Wires come up through the 28 mm hole of a circuit board in a robot joint, and turn flat toward their sockets. As the joint turns, they twist and would chafe on the board's edge. Please line that hole.

The board is 1.6 mm thick; its upper face and the hole's centre are the datum. There are two power wires of 5.5 mm and one signal wire of 3.5 mm. The power sockets are at x = -36, with the wires' centres 5.5 mm above the board. A cable tie, 2.5 mm wide, goes through two 3 mm holes at x = -21, y = ±7.5, and should pull the wires onto something firm.

Below, a turning steel tube ends 2.5 mm under the board. Fitting is by hand from above, with no tools and no glue. 900 a year, without a mould.

The guide is a bush that snaps in. Its neck is 27.7 mm, a loose fit in the hole, and a barb of 28.8 mm catches under the board. To pass, the barb must lose about 2.5 mm of its circumference, so a 3 mm slit lets it close.

The 22 mm bore leaves the three wires room to twist. Its upper edge is rounded by 2.5 mm, where they bend over. The rim stands 2.75 mm above the board, half a power wire below the sockets' centres, so the wires run in level.

From the rim, a tongue 12 mm wide reaches under the tie, between its two holes. The tie then presses the wires onto plastic instead of bending them down to the board.

Below the board it projects 1.6 mm, which leaves 0.9 mm to the turning tube.

PA12 is tough enough for the snap and smooth once tumbled. Sintering it from powder forms barb, slit and tongue without a mould.

CAD program (build123d, mm):

```python
"""Large wire guide."""

import math
from functools import cache
from build123d import *

PIN_PLAY = 0.1
LEAD_IN = 0.5


class Joint:
    """One size of joint. z runs from the face that its output is screwed to up to its cap."""

    def __init__(self, name, **sizes):
        self.name = name
        vars(self).update(sizes)
        self.bearing_top = self.lift + self.bearing_w
        self.hub_top = self.bearing_w + self.hub_t
        self.hub_rim = self.hub_top if self.hub_sunk else self.bearing_w + self.hub_web
        self.cup_z = self.hub_top + 2
        self.cup_top = self.cup_z + self.cup_l
        self.plate_z = self.cup_top - self.gear_step
        self.seat, self.seat_d = self.plate_z - self.gear_w, self.gear_d - 3
        self.can_z = self.plate_z + self.plate_t
        self.shaft_z = self.cup_top - 3.5
        self.front_z = self.can_z + 1
        self.stack_z = self.front_z + BALL_BEARING_W + self.nose
        self.stack_top = self.stack_z + self.stack
        self.rear_z = self.stack_top + self.coil + 1.5
        self.can_top = self.rear_z + BALL_BEARING_W + 4
        self.brake_top = self.can_top + self.brake_h
        self.tail = self.brake_top + MOTOR_RING_UP + RING_H
        self.tail_seal_z = self.tail - TAIL_SEAL_IN - self.tail_seal
        self.tail_bearing_z = self.tail_seal_z - TAIL_BEARING_W
        self.tip_z, self.tip_d = self.brake_top + OUTPUT_RING_UP, self.tube_d - 2 * TIP_STEP
        self.tube_top = self.tip_z + RING_H + LEAD_IN
        self.board_z = self.brake_top + STANDOFF
        self.outer_in, self.gear_in = self.outer_screw - self.bearing_w + self.outer_m + 0.5, self.gear_screw - self.gear_w - self.plate_t - self.can_t
        self.inner_in = self.inner_screw - self.bearing_w - self.hub_web
        self.lead_r, self.hub_pilot = (self.stator_d + self.air_gap_d) / 4 - 0.5, self.bearing_bore + PIN_PLAY


BALL_BEARING_W = 7
RING_H = 7
MOTOR_RING_UP = 1.5
OUTPUT_RING_UP = 10
STANDOFF = 20
BOARD_T = 1.6
TIP_STEP = 0.5
TAIL_SEAL_IN = 2.5
TAIL_BEARING_W = 4
TIE = (2.5, 1)
TIE_HOLE = 3
GUIDE_PLAY, GUIDE_DROP, GUIDE_RIM, GUIDE_BARB, GUIDE_SLIT = 0.3, 1.5, 1.2, 0.4, 3  # the bush that lines a drive board's hole
BIG_SOCKETS = dict(inner_power=(-36, 0, 5.5), inner_bus=(-42, 20, 3), outer_power=(62, 0, 16), outer_bus=(55, 22, 7), wrist_power=(58, -20, 10.5), motor=(0, -57, 15), brake=(22.5, 39, 6), encoder=(-29, 33, 4.5))
BIG_DRIVE = dict(journal=50, ball_od=65, seal_d=62, shaft_bore=33, wave_pcd=41, wave_m=4, wave_web=8, nose=4, brake_d=98, brake_h=24, brake_pcd=88, brake_m=4, link=(28, 14, 30, 20),
                 brake_screw=30, brake_seat=46, brake_flats=43, ring_seat=42, ring_d=60, tube_d=30, tube_wall=2.5, tail_od=37, tail_seal=4, board_d=140, board_hole=28, guide_bore=22, phase_at=270, brake_lead_at=60,
                 sockets=BIG_SOCKETS, pole_pitch=11, motor_pegs=(10.87, -3.18, 3), wire=5.5, tie_at=(-21, 7.5), cord=1.5, gear_step=3, plate_t=9, lift=3, wall=6, slant=15,
                 cap_m=4, cap_grip=8, cap_screw=16, cap_t=8, grooves=9, groove_deep=4, outer_m=6, port_m=6)
LARGE = Joint("Large", d=200, skirt_d=190, skirt_top=28, branch_z=130, branch_d=166, face=110, end_wall=24, seam=196, top=250, cap_pcd=182, boss_d=16, cap_round=8, groove_pitch=8,
              bearing_d=180, bearing_bore=90, bearing_w=24, race=144, outer_pcd=167, outer_screw=30, inner_pcd=112, inner_m=8, inner_n=12, inner_screw=45, hub_d=130, hub_t=14, hub_web=4.5, hub_room=78,
              hub_sunk=True, dowel=10, dowel_l=45, dowel_in=12, mark_at=180, brake_nm=12, nm_per_amp=0.19,
              gear=50, ratio=160, gear_d=170, gear_pilot=134, gear_w=19, gear_pcd=150, gear_m=8, gear_screw=50, cup_l=55, boss=80, boss_t=11, cup_bore=40, cup_pcd=60, cup_m=14, cup_screw=30,
              stator_d=115, stack=50, coil=6.5, air_gap_d=87, rotor_bore=72, slots=24, motor_nm=8.2, can_d=126, can_t=8, lead_hole=11, port_pcd=150, port_n=16, port_bore=100, cable_hole=60,
              rated=900, peak=1400, speed=100, **BIG_DRIVE)


def revolved(*points, mode=Mode.ADD):
    """Revolves an outline of (radius, z) about z."""
    with BuildSketch(Plane.XZ) as outline:
        Polygon(*points, align=None)
    return revolve(outline.sketch, axis=Axis.Z, mode=mode)


def block(x, y, z, mode=Mode.ADD):
    """A box between two values on each axis."""
    with Locations((sum(x) / 2, sum(y) / 2, sum(z) / 2)):
        return Box(abs(x[1] - x[0]), abs(y[1] - y[0]), abs(z[1] - z[0]), mode=mode)


def saddle_height(j):
    """Lifts the wires to the level of their socket."""
    return j.sockets["inner_power"][2] - j.wire / 2


@cache
def make_wire_guide(j):
    """A slit bush that snaps into the hole of a drive board, whose top lies on z = 0. The tie draws the wires down on its tongue"""
    bore, neck, rim, top = j.guide_bore / 2, (j.board_hole - GUIDE_PLAY) / 2, j.board_hole / 2 + GUIDE_RIM, saddle_height(j)
    (x, y), under, barb = j.tie_at, -BOARD_T - PIN_PLAY, j.board_hole / 2 + GUIDE_BARB
    with BuildPart() as guide:
        revolved((bore, under - GUIDE_DROP), (neck - GUIDE_PLAY, under - GUIDE_DROP), (barb, under - LEAD_IN), (barb, under), (neck, under), (neck, 0), (rim, 0), (rim, top), (bore, top))
        fillet(guide.edges().filter_by(GeomType.CIRCLE).group_by(Axis.Z)[-1].sort_by(SortBy.RADIUS)[0], 2.5)
        block((x - TIE[0], -math.sqrt(rim ** 2 - (y - 1) ** 2)), (TIE_HOLE / 2 - y, y - TIE_HOLE / 2), (0, top))
        block((0, rim), (-GUIDE_SLIT / 2, GUIDE_SLIT / 2), (under - GUIDE_DROP, top), Mode.SUBTRACT)
    return guide.part


result = make_wire_guide(LARGE)
```
